Needed: the housing at a robot's wrist that holds the levelling drive and closes the end of the forearm. Datum is its mouth, distances running back. A 99 × 106 × 4 mm lip seal sits in the mouth. The drive's Ø103 flange seats at 25, with a Ø88.9 pilot behind and sixteen M3 screws on Ø95 that reach 8 past the seat. A 3 mm dowel stands 4 out of the flange on the same circle, 11.25° anticlockwise from the tube as seen from the mouth. The board needs Ø84, the wires pass it within Ø98 and between the cover's screws, and the drive ends at 156. A Ø116 cover with a Ø112 lip bore seats at 139 on an O-ring and takes the rest; its four M3 screws lie at 49 radius, 30° and 150° to each side of the tube. The forearm tube, Ø106 outside and bored Ø98 for 44, has its axis at 68 and its end 62 from the drive's axis. It has four countersunk M5 holes 13 from that end, at 45° to the drive's axis. Peak torque is 167 N m. Thin wires come through the tube. 300 a year, dusty hall.

I let the housing plug straight into the tube, which saves a separate collar and its screws at the light end of the arm. A sand casting in A356-T6 makes barrel and plug in one, with a single core that also forms the wires' way.

The plug is Ø97.8 and 42 long, so it leaves 0.1 mm all round for adhesive and stops before the tube's bored end. Its bore stays as cast at Ø86. The wall of 5.9 mm takes four M5 threads that secure the bond. Bending at its root under 167 N m is about 4.5 MPa.

The barrel is Ø116 with a 5 mm wall, Ø106 inside. A bulkhead of 10 to 12 mm, and 9 where the wires' way cuts into it, carries the drive and gives the M3 screws their 8 mm of thread. At the rear the rim thickens to 7 for the O-ring's groove and the cover's spigot.

The part in build123d (millimetres):

```python
"""Pitch housing. Its mouth lies at z = 21 and looks to +z; the tube lies along +x. The drive seats at z = -4, with the motor case's 4 mm flange under the gear's."""

import functools
import math
from dataclasses import dataclass
from build123d import *

FIT = 0.05  # comes off a spigot in a turned seat
PILOT_PLAY = 0.1  # comes off a spigot in a large or milled seat
LEAD_IN = 0.5  # chamfer on turned edges
MOUTH_LEAD = 0.8  # chamfer on milled bores and spigots
STOCK = 2.5  # left on the castings' machined faces
PITCH = {3: 0.5, 4: 0.7, 5: 0.8, 6: 1, 8: 1.25, 10: 1.5, 12: 1.75, 16: 2}
CLEAR = {3: 3.4, 4: 4.5, 5: 5.5, 6: 6.6, 8: 9, 10: 11, 12: 13.5}
SUNK_HEAD = 2.24  # ISO 10642 head, in screw diameters
SUNK = 0.4  # countersunk heads lie this far under a round face


@dataclass(frozen=True)
class Tail:
    """What lies behind a joint's gear: motor, rear bearing, brake, encoders, board carrier, board and cover seat"""

    name: str
    screw: int
    stator: float
    air_gap: float  # the stator's bore
    drum: float  # the rotor's bore
    winding: float  # overhang of the end windings
    collar: float  # from the gear's input end to the stack
    case: float  # motor case, outside
    case_bore: float  # round the rear windings
    case_flange: float
    journal: float  # rear bearing, bore
    race: float  # rear bearing, outside
    shaft_bore: float
    flats: float  # across the flats that drive the brake
    tube: float  # wire tube, at its two seats
    tube_body: float
    tube_collar: float  # its shoulder on the output flange
    tube_bore: float
    tube_race: float  # its bearing, outside
    brake: float
    brake_length: float
    brake_pcd: float
    brake_screw: float  # length
    ring: float  # encoder rings
    post_pcd: float
    carrier_bore: float
    carrier_screw: float  # length
    channel: float  # between the carrier's four lands
    pad: tuple  # gap pad under the power stage: length, width, from the axis
    top_post: float  # board to cable plate
    board: float
    wire: float  # harness wires
    phase: float  # motor wires
    notch: float  # their way out of the motor case
    terminal: tuple  # the 48 V screw terminals: from the axis, and to each side
    bus_plug: float  # from these to the two plugs of the control cable
    phase_terminal: tuple  # the motor's screw terminals: pitch, and from the axis
    lug: float  # the wires lie so far above the board
    lead_plug: float  # from the axis to the plugs of brake, thermistor and encoders
    way: float  # from the axis to the cable way round the board
    wall: float  # of the cast housing
    bulkhead: float
    taper: float  # length of the housing's cone
    rebate: float  # under the cover's lip
    rim: float
    boss: float
    boss_in: float  # cover screws from the outside
    cover: float  # height
    cover_floor: float  # under the cover's screw heads
    disc: float  # output flange
    hub: float  # its thickness round the wire tube
    skirt: float
    seal: float  # width
    socket: float  # how deep the output flange enters the next link
    socket_wall: float
    lock_at: float  # radial screws from that link's face
    lock_screw: int
    lock_length: float
    shear: tuple  # radial coiled spring pins between those screws: diameter, length
    pin: tuple  # the dowels that clock gear, motor case and output: diameter, length

    kind = property(lambda t: t.name.capitalize())
    play = property(lambda t: PILOT_PLAY if t is LARGE else FIT)  # of the rear flange's spigots
    carrier_room = property(lambda t: t.brake_length + 2 * (RING_WIDTH + 2))
    carrier = property(lambda t: t.carrier_room + CARRIER_FLOOR + LAND)
    rear_bearing = property(lambda t: (t.journal, t.race, BEARING_WIDTH))
    tube_bearing = property(lambda t: (t.tube, t.tube_race, TUBE_BEARING))


LARGE = Tail("large", 4, stator=115, air_gap=87, drum=72, winding=6.5, collar=8, case=132, case_bore=110, case_flange=6,
             journal=40, race=52, shaft_bore=34, flats=37.5, tube=30, tube_body=32, tube_collar=32, tube_bore=26, tube_race=37,
             brake=104, brake_length=22, brake_pcd=94, brake_screw=30, ring=60, post_pcd=121, carrier_bore=113, carrier_screw=45, channel=73, pad=(70, 26, 34),
             top_post=18, board=140, wire=5, phase=5, notch=20, terminal=(42, 7.5), bus_plug=14, phase_terminal=(24, 52), lug=12, lead_plug=55, way=81,
             wall=6, bulkhead=16, taper=44, rebate=3, rim=9, boss=14, boss_in=12, cover=33, cover_floor=8,
             disc=9, hub=9, skirt=8, seal=6, socket=22, socket_wall=12, lock_at=12, lock_screw=6, lock_length=25, shear=(8, 24), pin=(6, 20))
SMALL = Tail("small", 3, stator=64, air_gap=46, drum=36, winding=4.5, collar=6, case=78, case_bore=60, case_flange=4,
             journal=20, race=32, shaft_bore=17, flats=18.7, tube=15, tube_body=16, tube_collar=20, tube_bore=12, tube_race=21,
             brake=58, brake_length=16, brake_pcd=50, brake_screw=25, ring=34, post_pcd=69, carrier_bore=62, carrier_screw=40, channel=40, pad=(38, 14, 18),
             top_post=12, board=84, wire=3.3, phase=2.4, notch=10, terminal=(24, 5.5), bus_plug=10, phase_terminal=(12.8, 31.5), lug=9, lead_plug=31, way=47,
             wall=5, bulkhead=9, taper=26, rebate=2, rim=7, boss=10, boss_in=9, cover=25, cover_floor=6,
             disc=5, hub=11, skirt=6, seal=4, socket=14, socket_wall=7, lock_at=7, lock_screw=4, lock_length=12, shear=(4, 12), pin=(3, 12))
BEARING_WIDTH = 7
TUBE_BEARING = 4
REAR_PLATE = 8
RING_WIDTH = 6
CARRIER_FLOOR = 5
LAND = 3
COVER_LIP = 3
GROOVE_WIDTH = 2
GROOVE_DEPTH = 1.15
COVER_SCREWS = (30, 150, 210, 330)  # degrees from the neck


@dataclass(frozen=True)
class Gear:
    """A hollow reducer with its output bearing, and the barrel round it. z = 0 is its flange's seat, +z the output"""

    size: int
    tail: Tail
    ratio: int
    flange: float
    flange_thick: float
    pcd: float
    count: int
    screw: int
    screw_length: float
    body: float  # in front of the flange
    spigot: float  # behind it
    depth: float
    out: float  # output face, level with the housing's mouth
    input_end: float
    bore: float
    shaft: float
    out_d: float
    out_pcd: float
    out_count: int
    out_screw: int
    out_length: float
    in_d: float
    in_pcd: float
    in_length: float  # rotor shaft screws
    stack: float  # the motor's laminations
    pilot: float  # motor case in the housing
    runner: float  # output flange, where the seal runs
    radius: float  # barrel
    mouth: float  # barrel's radius at its mouth
    brake: str
    in_sink: float = 0  # counterbores for the rotor shaft screws
    shares: int = 0  # the size whose motor and seal it takes

    motor = property(lambda g: g.shares or g.size)
    seat = property(lambda g: -g.tail.case_flange)
    stack_top = property(lambda g: g.input_end - g.tail.collar)
    stack_end = property(lambda g: g.stack_top - g.stack)
    drum_end = property(lambda g: g.stack_end - 1)
    screw_seat = property(lambda g: g.drum_end + g.in_sink)
    case_end = property(lambda g: g.stack_end - g.tail.winding - 6.5)
    plate_back = property(lambda g: g.case_end - REAR_PLATE)
    brake_back = property(lambda g: g.plate_back - g.tail.brake_length)
    shaft_end = property(lambda g: g.brake_back - 1 - RING_WIDTH)
    ring_at = property(lambda g: g.shaft_end - 2)
    board_at = property(lambda g: g.plate_back - g.tail.carrier)
    tube_top = property(lambda g: g.out + g.tail.hub - 2)
    tube_end = property(lambda g: g.board_at + LAND - 0.5)
    tube_length = property(lambda g: g.tube_top - g.tube_end)
    flange_pin = property(lambda g: polar(g.pcd / 2, [180 / g.count]))
    out_pin = property(lambda g: polar(g.out_pcd / 2, [180 / g.out_count]))
    lip_bore = property(lambda g: g.flange + 1)
    seal_bore = property(lambda g: g.flange + 3)


G50 = Gear(50, LARGE, 160, flange=190, flange_thick=19, pcd=174, count=14, screw=8, screw_length=40, body=157, spigot=150, depth=46, out=36, input_end=-54, bore=44, shaft=62,
           out_d=134, out_pcd=100, out_count=12, out_screw=10, out_length=20, in_d=70, in_pcd=61, in_length=45, stack=55, pilot=158, runner=176, radius=111, mouth=102.5, brake="Large", in_sink=25)
G40 = Gear(40, LARGE, 160, flange=175, flange_thick=14, pcd=158, count=12, screw=6, screw_length=35, body=140, spigot=140, depth=40, out=30, input_end=-48, bore=46, shaft=55,
           out_d=118, out_pcd=88, out_count=12, out_screw=8, out_length=20, in_d=64, in_pcd=55, in_length=40, stack=25, pilot=146, runner=156, radius=100, mouth=92.5, brake="Light")
G25 = Gear(25, SMALL, 160, flange=103, flange_thick=8, pcd=95, count=16, screw=3, screw_length=20, body=86, spigot=84, depth=28.5, out=21, input_end=-35, bore=21, shaft=30,
           out_d=72, out_pcd=58, out_count=8, out_screw=5, out_length=12, in_d=34, in_pcd=27.5, in_length=30, stack=18, pilot=89, runner=99, radius=58, mouth=56, brake="Small")
G20 = Gear(20, SMALL, 160, flange=95, flange_thick=8, pcd=84, count=12, screw=3, screw_length=20, body=74, spigot=74, depth=25.5, out=19, input_end=-31.5, bore=21, shaft=26,
           out_d=62, out_pcd=46, out_count=8, out_screw=4, out_length=10, in_d=34, in_pcd=27.5, in_length=25, stack=14, pilot=78, runner=88, radius=58, mouth=52.5, brake="Small")


@dataclass(frozen=True)
class Housing:
    """A cast T: the barrel along z as its gear lies, the neck along +x."""

    gear: Gear
    length: float  # mouth to the cover's seam
    neck_at: float  # mouth to the neck's axis
    face: float  # barrel's axis to the neck's face
    neck: tuple  # the neck's outline, (radius, x), from inside the barrel to its face
    neck_bore: float
    blend: float

    rim = property(lambda h: h.gear.out - h.length - COVER_LIP)
    neck_z = property(lambda h: h.gear.out - h.neck_at)


COLLAR_PCD = 150
COLLAR_SCREWS = 12
COLLAR_PILOT = 130
COLLAR_STEP = 4
COLLAR_THREAD = 13.5
COLLAR_PIN = (0, COLLAR_PCD / 2)
SPIGOT, SPIGOT_WALL = 42, 6  # inside the link tubes
FORE_TUBE = 106
TUBE_WALL = 4
TUBE_BOND = 0.2
TUBE_SCREW_AT, TUBE_SCREWS = 13, (45, 135, 225, 315)  # from the tube's end, and degrees from the barrel's axis
PITCH_HOUSING = Housing(G25, 136, 68, 62, ((55, 10), (FORE_TUBE / 2, 62)), FORE_TUBE - 2 * (TUBE_WALL + SPIGOT_WALL), 3)
YAW_HOUSING = Housing(G20, 148, 86, 65, ((55, 10), (G25.mouth - 1, 65)), G25.runner, 3)
LOCK_ANGLES = {G50: tuple(range(10, 360, 20)), G40: tuple(range(45, 316, 30)), G25: (45, 75, 105, 135, 225, 255, 285, 315)}  # radial screws
SHEAR_ANGLES = {G50: (20, 60, 120, 160, 200, 240, 300, 340), G40: (60, 120, 240, 300), G25: (60, 120, 240, 300)}  # radial pins, which carry the torque and give where two holes are out of line
DOWEL = 6
DOWEL_DEPTH = 9
X, Y, Z = Vector(1, 0, 0), Vector(0, 1, 0), Vector(0, 0, 1)
LOW = (Align.CENTER, Align.CENTER, Align.MIN)
HIGH = (Align.CENTER, Align.CENTER, Align.MAX)


def polar(radius, angles):
    return [(radius * math.cos(math.radians(a)), radius * math.sin(math.radians(a))) for a in angles]


def circle(pcd, count, start=0):
    return polar(pcd / 2, [start + 360 * k / count for k in range(count)])


def outline(points, plane=Plane.XZ):
    """A closed sketch through (u, v) or (u, v, corner radius)."""
    with BuildSketch() as flat:
        with BuildLine():
            Polyline(*[p[:2] for p in points], close=True)
        make_face()
        for u, v, radius in (p for p in points if len(p) > 2):
            fillet(flat.vertices().sort_by_distance((u, v, 0))[0], radius)
    return plane * flat.sketch


def broken(points, size=LEAD_IN):
    """The same half section with a lead-in chamfer on each square outside corner."""
    turn = sum(a[0] * b[1] - b[0] * a[1] for a, b in zip(points, points[1:] + points[:1]))
    out = []
    for before, at, after in zip(points[-1:] + points, points, points[1:] + points[:1]):
        a, b = Vector(before) - Vector(at), Vector(after) - Vector(at)
        if at[0] > 0 and min(a.length, b.length) > 2.4 * size and b.normalized().cross(a.normalized()).Z * math.copysign(1, turn) > 0.99:
            out += [tuple(Vector(at) + way.normalized() * size)[:2] for way in (a, b)]
        else:
            out.append(at)
    return out


def band(inner, outer, low, high):
    """The half section of a ring, by its diameters."""
    return [(inner / 2, low), (outer / 2, low), (outer / 2, high), (inner / 2, high)]


def steps_down(top, *steps):
    """The half section of a bore that opens at top and goes down in (diameter, floor) steps, with a lead-in at its mouth."""
    way, radius = math.copysign(1, steps[0][1] - top), steps[0][0] / 2
    points, level = [(0, top), (radius + MOUTH_LEAD, top)], top + way * MOUTH_LEAD
    for diameter, floor in steps:
        points += [(diameter / 2, level), (diameter / 2, floor)]
        level = floor
    return points + [(0, level)]


def drill_depth(size, thread):
    return thread + 1.7 * PITCH[size]


def tapped(size, thread):
    """A blind thread with its tap drill's run-on, at each current location."""
    Cylinder(size / 2, thread, align=HIGH, mode=Mode.SUBTRACT)
    Cylinder((size - PITCH[size]) / 2, drill_depth(size, thread), align=HIGH, mode=Mode.SUBTRACT)


def reamed(d, depth):
    """A dowel's hole, at each current location."""
    Cylinder(d / 2, depth, align=HIGH, mode=Mode.SUBTRACT)


def sunk_d(size):
    return SUNK_HEAD * size + 2 * SUNK


def countersunk(size, depth):
    """A clearance hole for an ISO 10642 screw, at each current location."""
    Cylinder(CLEAR[size] / 2, depth, align=HIGH, mode=Mode.SUBTRACT)
    with Locations((0, 0, 1)):
        Cone(CLEAR[size] / 2, sunk_d(size) / 2 + 1, (sunk_d(size) - CLEAR[size]) / 2 + 1, align=HIGH, mode=Mode.SUBTRACT)


def spokes(plane, radius, height, angles):
    """Places on a round face about the plane's normal, each looking outward."""
    ways = [plane.x_dir * u + plane.y_dir * v for u, v in polar(1, angles)]
    return [Plane(plane.origin + plane.z_dir * height + way * radius, x_dir=plane.z_dir, z_dir=way).location for way in ways]


def at_height(points, z):
    return [Pos(x, y, z) for x, y in points]


def from_below(points, z):
    return [Pos(x, y, z) * Rot(180, 0, 0) for x, y in points]


def neck_plane(z, x=0):
    """Square to a neck's axis; its x runs along the barrel."""
    return Plane((x, 0, z), x_dir=Z, z_dir=X)


def turn_neck(points, z, mode=Mode.ADD):
    """Revolves (radius, x) about the neck's axis."""
    revolve(outline(points, Plane((0, 0, z), x_dir=-Z, z_dir=-Y)), Axis((0, 0, z), X), mode=mode)


def saddle(part, radius):
    """The edges where a neck meets its barrel."""
    return [e for e in part.edges() if e.geom_type not in (GeomType.LINE, GeomType.CIRCLE) and e.center().X > 0.1 * radius]


@functools.cache
def housing_skin(h):
    g = h.gear
    with BuildPart() as skin:
        revolve(outline([(0, g.out), (g.mouth, g.out), (g.radius, g.out - g.tail.taper, 0.6 * g.radius), (g.radius, h.rim), (0, h.rim)]))
        turn_neck([(0, h.neck[0][1]), *h.neck, (0, h.face)], h.neck_z)
        fillet(saddle(skin.part, g.radius), h.blend)
    return skin.part


def neck_throat(h):
    """The neck's bore as cast: a socket leaves a shoulder for the flange that enters it."""
    return h.neck_bore - {PITCH_HOUSING: 0, YAW_HOUSING: 2 * STOCK}.get(h, 2 * STOCK + 1)


def neck_reach(h):
    return h.face + SPIGOT * (h is PITCH_HOUSING)


def cover_screws(g):
    return polar(g.radius - g.tail.boss_in, COVER_SCREWS)


@functools.cache
def housing_room(h):
    """What the sand core leaves hollow"""
    g, t = h.gear, h.gear.tail
    inner, back, rim = g.radius - t.wall, g.seat - t.bulkhead, g.radius - t.rim
    lip, pilot, over = g.lip_bore / 2 - STOCK, g.pilot / 2 - STOCK, 2 * STOCK
    with BuildPart() as room:
        turn_neck(band(0, neck_throat(h), 0.4 * g.radius, neck_reach(h) + over), h.neck_z)
        with Locations((0, 0, back)):  # the barrel's wall runs on round the gear
            Cylinder(inner + 2, 3 * g.out - back, align=LOW, mode=Mode.SUBTRACT)
        if h.neck_bore == COLLAR_PILOT:
            fillet(saddle(room.part, g.radius), 4)
        revolve(outline([(0, g.out + over), (lip, g.out + over), (lip, g.seat + STOCK, 2), (pilot, g.seat + STOCK), (pilot, back - 1), (inner, back - 3, 4),
                         (inner, h.rim + 3 * t.rim), (rim, h.rim + t.rim), (rim, h.rim - over), (0, h.rim - over)]))
        for x, y in cover_screws(g):
            with Locations((x, y, h.rim - over)):
                Cylinder(t.boss / 2, over + 4 * t.screw, align=LOW, mode=Mode.SUBTRACT)
            with Locations((x, y, h.rim + 4 * t.screw)):
                Cone(t.boss / 2, t.boss / 5, t.boss / 2, align=LOW, mode=Mode.SUBTRACT)
    return room.part


def groove_radius(g):
    return g.radius - g.tail.rebate - 2.5


def cover_thread(g):
    return 2 * g.tail.screw + 2


def collar_screws():
    return circle(COLLAR_PCD, COLLAR_SCREWS, 15)


def spigot_d(tube):
    return tube - 2 * TUBE_WALL - TUBE_BOND


def pin_proud(t):
    """How far the dowel in a motor case's flange stands out on each side."""
    return (t.pin[1] - t.case_flange) / 2


def neck_radius(h, takes):
    (r0, x0), (r1, x1) = h.neck[-2][:2], h.neck[-1]
    return r1 + (r0 - r1) * takes.tail.lock_at / (x1 - x0)


def lock_places(h, takes, angles=LOCK_ANGLES):
    return spokes(neck_plane(h.neck_z, h.face), neck_radius(h, takes), -takes.tail.lock_at, angles[takes])


def collar_seat(z, face):
    turn_neck(steps_down(face, (COLLAR_PILOT, face - COLLAR_STEP - 1)), z, Mode.SUBTRACT)
    with Locations(*[neck_plane(z, face).location * Pos(u, v) for u, v in collar_screws()]):
        tapped(6, COLLAR_THREAD)
    with Locations(neck_plane(z, face).location * Pos(COLLAR_PIN)):
        reamed(DOWEL, DOWEL_DEPTH)


h = PITCH_HOUSING
takes = None

g, t = h.gear, h.gear.tail
with BuildPart() as housing:
    add(housing_skin(h))
    if h is PITCH_HOUSING:
        turn_neck(broken(band(0, spigot_d(FORE_TUBE), h.face - 2, neck_reach(h)), MOUTH_LEAD), h.neck_z)
    add(housing_room(h), mode=Mode.SUBTRACT)
    # seal seat, room for the gear's flange, and the motor case's pilot
    revolve(outline(steps_down(g.out, (g.seal_bore, g.out - t.seal - 1), (g.lip_bore, g.seat), (g.pilot, g.seat - t.bulkhead - 3))), mode=Mode.SUBTRACT)
    with Locations(*at_height(circle(g.pcd, g.count), g.seat)):
        Cylinder(g.screw / 2, t.bulkhead + 4, align=HIGH, mode=Mode.SUBTRACT)
    with Locations(*at_height(g.flange_pin, g.seat)):
        reamed(t.pin[0], pin_proud(t) + 1)
    # cover seat
    revolve(outline(band(2 * (g.radius - t.rebate) - PILOT_PLAY, 2 * g.radius + 2, h.rim, h.rim + COVER_LIP)), mode=Mode.SUBTRACT)
    revolve(outline(band(2 * groove_radius(g) - GROOVE_WIDTH, 2 * groove_radius(g) + GROOVE_WIDTH, h.rim, h.rim + GROOVE_DEPTH)), mode=Mode.SUBTRACT)
    with Locations(*from_below(cover_screws(g), h.rim)):
        tapped(t.screw, cover_thread(g))
    # neck
    if takes:
        turn_neck(steps_down(h.face, (h.neck_bore, h.face - takes.tail.socket)), h.neck_z, Mode.SUBTRACT)
        with Locations(*lock_places(h, takes)):
            countersunk(takes.tail.lock_screw, neck_radius(h, takes) - h.neck_bore / 2 + 1)
        with Locations(*lock_places(h, takes, SHEAR_ANGLES)):
            Hole(takes.tail.shear[0] / 2, neck_radius(h, takes) - h.neck_bore / 2 + 1)
    elif h is PITCH_HOUSING:
        with Locations(*spokes(neck_plane(h.neck_z, h.face), spigot_d(FORE_TUBE) / 2, TUBE_SCREW_AT, TUBE_SCREWS)):
            Cylinder(2.5, SPIGOT_WALL + 1, align=HIGH, mode=Mode.SUBTRACT)
    else:
        collar_seat(h.neck_z, h.face)

result = housing.part
```
